At the waist of a small robot arm a servo hangs on the axis below a strain-wave gear. We need the piece that joins them in line and keeps the gear's grease out of the motor. Heights count from the gear's lower face. The gear has a 107 mm flange, a 62.4 mm bore and a flexible cup that starts at +3.5 mm; eight M5 screws on a 96 mm circle run through it into the pedestal, whose ledge lies at −6 mm inside a 107.04 mm bore, with an 84 mm opening below. The motor weighs 1.1 kg, has a 50 mm pilot 2.5 mm high and four M4 threads on 70 mm, and its face must sit at −14 mm. Its 17 mm shaft collar reaches +4 mm and takes a 17 × 28 × 6 mm lip seal. The gear's 90 N m peak reaction passes to the pedestal here. We build 120 a year.

Everything that matters here is round and on one axis, so I turn it from 6061 bar and drill it afterwards. A 6 mm flange fills the space between gear and ledge, and the gear's eight screws clamp it. At 90 N m each screw position passes 90 / (8 × 0.048) = 234 N, which friction carries.

The flange is 106.5 mm across, loose in the pedestal's bore, so the gear alone finds the centre there. The ring centres on the gear with a spigot of 62.36 mm, 2 mm high, which stays 1.5 mm below the cup. At the other end a 50.04 mm recess takes the motor's pilot, and the body is 82 mm to pass the opening.

The seal presses into a 28 mm bore from the gear side and rests on a web with a 22 mm hole. The motor's screws go in from the same side. Their heads are sunk to −5 mm, so a 4 mm head ends 1 mm below the gear's face. The 8.5 mm pockets for these heads cut 0.43 mm into the spigot's edge and so lie open to the grease. Liquid gasket therefore goes under the four heads, and between the gear and the flange.

CAD program (CadQuery, mm):

```python
"""Motor ring."""

import cadquery as cq

LEAD_IN, SLIP = 0.3, 0.04  # chamfer of turned edges; clearance of a pilot
CLEAR = {3: 3.4, 4: 4.5, 5: 5.5, 6: 6.6, 8: 9, 10: 11}
GEAR_FLANGE, GEAR_PCD, GEAR_COUNT, GEAR_CUP = 107, 96, 8, 62
TOOTH_GAP = 0.4
MOTOR_PILOT, MOTOR_PCD = 50, 70
SHAFT_SEAL = (17, 28, 6)

RING_FLANGE, RING_DEPTH, MOTOR_WAY = 6, 14, 84

body_r = (MOTOR_WAY - 2) / 2
flange_r = (GEAR_FLANGE - 0.5) / 2
spigot_r = (GEAR_CUP + TOOTH_GAP - SLIP) / 2
pilot_r = (MOTOR_PILOT + SLIP) / 2
shaft_r = 22 / 2
seal_r = SHAFT_SEAL[1] / 2

# half section (radius, z), each outer corner with its lead-in
section = [
    # outside, upwards
    (body_r - LEAD_IN, -RING_DEPTH),
    (body_r, -RING_DEPTH + LEAD_IN),
    (body_r, -RING_FLANGE),
    (flange_r - LEAD_IN, -RING_FLANGE),
    (flange_r, -RING_FLANGE + LEAD_IN),
    (flange_r, -LEAD_IN),
    (flange_r - LEAD_IN, 0),
    (spigot_r, 0),
    (spigot_r, 2 - LEAD_IN),
    (spigot_r - LEAD_IN, 2),
    # bore, downwards
    (seal_r + LEAD_IN, 2),
    (seal_r, 2 - LEAD_IN),
    (seal_r, -6),
    (shaft_r + LEAD_IN, -6),
    (shaft_r, -6 - LEAD_IN),
    (shaft_r, -10 + LEAD_IN),
    (shaft_r + LEAD_IN, -10),
    (pilot_r, -10),
    (pilot_r, -RING_DEPTH + LEAD_IN),
    (pilot_r + LEAD_IN, -RING_DEPTH),
]

ring = cq.Workplane("XZ").polyline(section).close().revolve(360, (0, 0, 0), (0, 1, 0))

# gear screws
ring = (
    ring.copyWorkplane(cq.Workplane("XY"))
    .polarArray(GEAR_PCD / 2, 0, 360, GEAR_COUNT)
    .hole(CLEAR[5])
)

# motor screws, with their heads sunk from the top
result = (
    ring.copyWorkplane(cq.Workplane("XY", origin=(0, 0, 2)))
    .polarArray(MOTOR_PCD / 2, 45, 360, 4)
    .cboreHole(CLEAR[4], 8.5, 7)
)
```
